The hollow shaft joins a robot's roll reducer to its forearm hub. Levels are in mm along the axis.

- Reducer face at 10, with a 62 pilot bore; eight M4 on an 82 circle from 0°, driven from the front. The shaft must end at 8 to trap a liner.
- Bearing inner ring, 70 bore, from 110 to 123.
- The hub's floor is at 127. Eight M5 on a 57 circle from 22.5° draw it on; it must squeeze the ring, not meet the shaft.
- A 44 pipe slides in to level 8.
- Five flat leads are wound round the shaft between 22 and 66, inside a 93 bore, and tied at 74. They then go forward into the hub's slot: at 90°, 11 wide, reaching 31.5 from the axis. Their plugs, 11 across, must pass before the pipe is in.
- Up to 87 N m, ±150°.
- 1,500 a year.

Two screwed ends want diameter, while the wound leads want room between them, so the shaft is a spool. I turn it from C45 hollow bar and blacken it.

The bore is 44.2 mm for the pipe. The waist is 50 mm outside, which leaves 21.5 mm of depth for the coil. At the rear, a 91 mm flange, 7 mm thick, takes the M4 screws. The front collar is 78 mm, small enough for a 3 mm hex key to pass outside it to those screws.

The bearing seat is 70.01 mm, a light press. The shaft ends at 126.7, 0.3 mm short of the hub's floor, so the M5 screws clamp the ring.

The leads go inward by a window in the waist, 16 by 23 mm, wide enough for their plugs. It opens into a slot that continues the hub's. The window is the weakest place, so its corners are rounded.

CAD program (FreeCAD, mm):

```python
"""Roll shaft."""

import math
import FreeCAD as App
import Part
from FreeCAD import Vector


def ring(d, count, start=0):
    return [(d / 2 * math.cos(a), d / 2 * math.sin(a)) for a in (math.radians(start + 360 * k / count) for k in range(count))]


SLIP = 0.02
TIGHT = 0.01
CLAMP_GAP = 0.3  # a shaft ends this far short of the piece that is screwed to it, so that the screws squeeze the bearing ring
PITCH = {3: 0.5, 4: 0.7, 5: 0.8, 6: 1, 8: 1.25, 10: 1.5, 12: 1.75, 16: 2}
CLEARANCE = {3: 3.4, 4: 4.5, 5: 5.5, 6: 6.6, 8: 9, 10: 11}
WASHERS = {4: (4.3, 9, 0.8), 5: (5.3, 10, 1), 6: (6.4, 12, 1.6), 16: (17, 30, 3)}  # ISO 7089
ROLL_FRONT = 125
ROLL_OUTPUT = 10
ROLL_BEARING = (70, 100, 13)
NECK_FACE = 141
ROLL_HUB_REAR, ROLL_HUB_FLOOR, NECK_INSIDE = ROLL_FRONT - 2, ROLL_FRONT + 2, NECK_FACE + 12
ROLL_END = ROLL_HUB_FLOOR - CLAMP_GAP
# Screws: level, points, m, length, grip (level: the tapped face; grip: from there to the heads)
NECK_SCREWS = (ROLL_END, ring(57, 8, start=22.5), 5, 40, CLAMP_GAP + NECK_INSIDE - ROLL_HUB_FLOOR + WASHERS[5][2])
LEAD_SLOT = [(0, 16, 5.5), (0, 26, 5.5)]
PIPE_SEAT = 44.2
PIPE_START = 8
ROLL_PILOT = 62
ROLL_OUT_SCREWS = (ROLL_OUTPUT, ring(82, 8), 4, 14, 7)
ROLL_FLANGE, ROLL_WAIST, ROLL_HEAD, ROLL_COLLAR = 91, 50, 102, ROLL_HUB_REAR - ROLL_BEARING[2]
# Diameter, start and end of each step
ROLL_SHAFT = [(ROLL_PILOT - SLIP, PIPE_START, ROLL_OUTPUT), (ROLL_FLANGE, ROLL_OUTPUT, 17), (ROLL_WAIST, 17, ROLL_HEAD), (78, ROLL_HEAD, ROLL_COLLAR), (ROLL_BEARING[0] + TIGHT, ROLL_COLLAR, ROLL_END)]
ROLL_BORE = [(PIPE_SEAT, PIPE_START, ROLL_END)]


def revolved(points):
    """A body of revolution through (radius, z)."""
    corners = [Vector(r, 0, z) for r, z in points]
    half = Part.Face(Part.makePolygon(corners + corners[:1]))
    return half.revolve(Vector(0, 0, 0), Vector(0, 0, 1), 360)


def drill_point(d, angle=140):
    return d / 2 / math.tan(math.radians(angle / 2))


def thread_depths(m, length, grip):
    """How deep the tap and the tap drill go."""
    tap = math.ceil(length - grip + 2 * PITCH[m])
    return tap, tap + math.ceil(2 * PITCH[m])


def tap_drill(m):
    return round(m - PITCH[m] + 0.01, 1)


def tapped(screws):
    level, points, m, length, grip = screws
    (tap, drill), core = thread_depths(m, length, grip), tap_drill(m)
    hole = revolved([(0, -drill - drill_point(core)), (core / 2, -drill), (core / 2, -tap), (m / 2, -tap), (m / 2, 0), (0, 0)])
    return [hole.translated(Vector(x, y, level)) for x, y in points]


def cleared(screws):
    level, points, m, length, grip = screws
    return [Part.makeCylinder(CLEARANCE[m] / 2, grip, Vector(x, y, level)) for x, y in points]


def profile(outside, inside, edge=0.4):
    """The half section (radius, z) of a turned piece, with a chamfer on each outside corner."""
    bore = [(d / 2, z) for d, *ends in inside for z in ends]
    corners = [Vector(r, 0, z) for r, z in [(d / 2, z) for d, *ends in outside for z in ends] + bore[::-1]]
    points = []
    for a, b, c in zip(corners[-1:] + corners, corners, corners[1:] + corners[:1]):
        outer = (b - a).cross(c - b).y < 0
        points += [b + (p - b).normalize() * edge for p in (a, c)] if outer else [b]
    return [(p.x, p.z) for p in points]


def slot(circles, start, end):
    """An upright slot around two equal circles, one behind the other along y."""
    (x, y0, r), (_, y1, _) = circles
    a, b = Vector(x + r, y0, start), Vector(x + r, y1, start)
    c, d = Vector(x - r, y1, start), Vector(x - r, y0, start)
    wire = Part.Wire([
        Part.LineSegment(a, b).toShape(),
        Part.Arc(b, Vector(x, y1 + r, start), c).toShape(),
        Part.LineSegment(c, d).toShape(),
        Part.Arc(d, Vector(x, y0 - r, start), a).toShape(),
    ])
    return Part.Face(wire).extrude(Vector(0, 0, end - start))


def shaft_window():
    level = 18
    box = Part.makeBox(16, ROLL_WAIST / 2 + 1 - level, ROLL_HEAD - 79, Vector(-8, level, 79))
    return box.makeFillet(4.5, [e for e in box.Edges if e.BoundBox.YLength > 1])


shaft = revolved(profile(ROLL_SHAFT, ROLL_BORE))
shaft = shaft.cut(cleared(ROLL_OUT_SCREWS) + tapped(NECK_SCREWS))
shaft = shaft.cut(slot(LEAD_SLOT, ROLL_HEAD - 2, ROLL_END))
shaft = shaft.cut(shaft_window())

result = shaft
Part.show(result)
```
